Stations run from the gearbox's mounting face; minus is toward the wheel.

- Job: carries a mower's wheel hub and turns it from the last gear stage.
- Hexagon for the hub: steel, bore 9.9 mm from -26.5 to -2.3, with a step down to 8.5 mm at -27. A 3 mm cross pin passes at -21.
- Ball bearing: 10 mm bore, -2 to 4.
- Front shim, between the hexagon and the ball bearing: 10.1 mm bore, -2.3 to -2. It takes the push away from the wheel.
- Needle bearing without an inner ring: for a 10 mm shaft, 12.4 to 22.4.
- Thrust shim: 10.1 mm bore, rear face at 25.5. It takes the pull toward the wheel.
- Driving disc: steel, 25.5 to 32.5. Its pin holes begin 7 mm off the axis. The next gear starts at 32.7.
- Loads: 22.5 N m at peak, 300 N across at -46, 110 N along the axis both ways, 22 rpm.
- Greased behind a sealed bearing. 20,000 a year.

The needles run straight on this shaft, so it needs a hard skin over a tough core: 16MnCr5, turned, splined, case-hardened and ground.

The worst section is the 10 mm journal at the ball bearing. 300 N × 47 mm gives 144 MPa of bending and 22.5 N m gives 115 MPa of shear, 246 MPa combined.

The rear end is a splined head, 11.6 mm across, with 28 teeth of module 0.4. It is larger than the journal, so its front face takes the pull on the shim, and it still leaves 1.2 mm of disc before the pin holes. At peak the teeth bear about 37 MPa. Their roots, at 10.28 mm, lie above the journal, so the shaft has no neck there.

The needles run on 10.00 mm. Ahead of them 10.01 mm grips the ball bearing, and 9.94 mm is a press fit in the hexagon. A long lead to 9.4 mm starts the hexagon straight. The 3 mm cross hole is countersunk at both mouths.

The model, in CadQuery:

```python
"""Output shaft."""

import math
import cadquery as cq

LEAD_IN = 0.3  # chamfers that guide one piece into another
BEARING_GRIP = 0.01  # grip on a bearing's ring
HEX_SEAT_D = 9.9
HEX_GRIP = 0.04
CROSS_HOLE_AT = -21
CROSS_PIN_D = 3
BOSS_H = 2
BALL_W = 6
BALL_BORE = 10
NEEDLE_BORE = 10
SHIM_T = 0.3
SHAFT_TIP_AT, SHAFT_TIP_D, SHAFT_LEAD = -27, 9.4, 1.2
SPLINE_MODULE, SPLINE_TEETH, SPLINE_SHIFT, SPLINE_D = 0.4, 28, 0.1, 11.6  # its roots lie above the journal, so the shaft needs no neck
BALL_AT = -BOSS_H
SHIM_AT = BALL_AT - SHIM_T
PRESSURE_ANGLE = 20
ROOT_ROUNDING = 0.3
STEEL_BACKLASH = 0.02
END_PLAY = 0.1
CARRIER_T = 7
CARRIER_AT = 32.5  # station of the carrier's rear face


def polar(r, degrees):
    return r * math.cos(math.radians(degrees)), r * math.sin(math.radians(degrees))


def flank(teeth, shift, root_d, tip_d, backlash, module):
    """Points (radius, degrees from the tooth's middle) up an involute flank."""
    alpha = math.radians(PRESSURE_ANGLE)
    base = module * teeth / 2 * math.cos(alpha)
    half = (math.pi / 2 + 2 * shift * math.tan(alpha) - backlash / module) / teeth + math.tan(alpha) - alpha
    low, high = (math.sqrt(max((d / 2 / base) ** 2 - 1, 0)) for d in (root_d, tip_d))
    rolls = [low + (high - low) * k / 4 for k in (0, 1.5, 2.5, 3.3, 4)]
    return [(base * math.hypot(1, t), math.degrees(half - t + math.atan(t))) for t in rolls]


def toothed(plane, teeth, shift, tip_d, backlash, module):
    """A gear's outline, drawn on a workplane. Below the base circle the flanks run straight to the rounded root."""
    root, rounding = module * (teeth - 2.5 + 2 * shift) / 2, ROOT_ROUNDING * module
    side, pitch = flank(teeth, shift, 2 * (root + rounding), tip_d, backlash, module), 360 / teeth
    foot, top, spread = side[0], side[-1], math.degrees(rounding / root)
    bend_r = root + rounding * (1 - math.sin(math.pi / 4))
    bend_a = foot[1] + spread * (1 - math.cos(math.pi / 4))
    end_a = foot[1] + spread

    gear = plane.moveTo(*polar(root, -end_a))
    for k in range(teeth):
        middle = k * pitch
        gear = (
            gear
            .threePointArc(polar(bend_r, middle - bend_a), polar(root + rounding, middle - foot[1]))
            .lineTo(*polar(foot[0], middle - foot[1]))
            .spline([polar(r, middle - a) for r, a in side[1:]], includeCurrent=True)
            .threePointArc(polar(top[0], middle), polar(top[0], middle + top[1]))
            .spline([polar(r, middle + a) for r, a in side[-2::-1]], includeCurrent=True)
            .lineTo(*polar(root + rounding, middle + foot[1]))
            .threePointArc(polar(bend_r, middle + bend_a), polar(root, middle + end_a))
            .threePointArc(polar(root, middle + pitch / 2), polar(root, middle + pitch - end_a))
        )
    return gear.close()


SHOULDER_AT = BALL_AT + BALL_W
SPLINE_AT = CARRIER_AT - CARRIER_T
STUB_D, CROSS_SINK_D = HEX_SEAT_D + HEX_GRIP, CROSS_PIN_D + 1
BALL_SEAT_D = BALL_BORE + BEARING_GRIP
SHAFT_SKIN = [  # points (diameter, z)
    (SHAFT_TIP_D, SHAFT_TIP_AT),
    (STUB_D, SHAFT_TIP_AT + SHAFT_LEAD),
    (STUB_D, SHIM_AT),
    (BALL_SEAT_D, SHIM_AT),
    (BALL_SEAT_D, SHOULDER_AT),
    (NEEDLE_BORE, SHOULDER_AT),
    (NEEDLE_BORE, SPLINE_AT),
    (SPLINE_D, SPLINE_AT),
    (SPLINE_D, CARRIER_AT - LEAD_IN),
    (SPLINE_D - 2 * LEAD_IN, CARRIER_AT),
]

shaft = (
    cq.Workplane("XZ")
    .polyline([(0, SHAFT_TIP_AT)] + [(d / 2, z) for d, z in SHAFT_SKIN] + [(0, CARRIER_AT)])
    .close()
    .revolve(360, (0, 0, 0), (0, 1, 0))
)

tooth_gaps = toothed(
    cq.Workplane("XY", origin=(0, 0, SPLINE_AT)).circle(SPLINE_D),
    SPLINE_TEETH, SPLINE_SHIFT, SPLINE_D + END_PLAY, STEEL_BACKLASH, SPLINE_MODULE,
).extrude(CARRIER_T)
shaft = shaft.cut(tooth_gaps)

# Where the cross hole enters, on either side
for plane, x in (("YZ", STUB_D / 2), ("ZY", -STUB_D / 2)):
    shaft = (
        shaft
        .copyWorkplane(cq.Workplane(plane, origin=(x, 0, CROSS_HOLE_AT)))
        .cskHole(CROSS_PIN_D, CROSS_SINK_D, 90)
    )

result = shaft
```
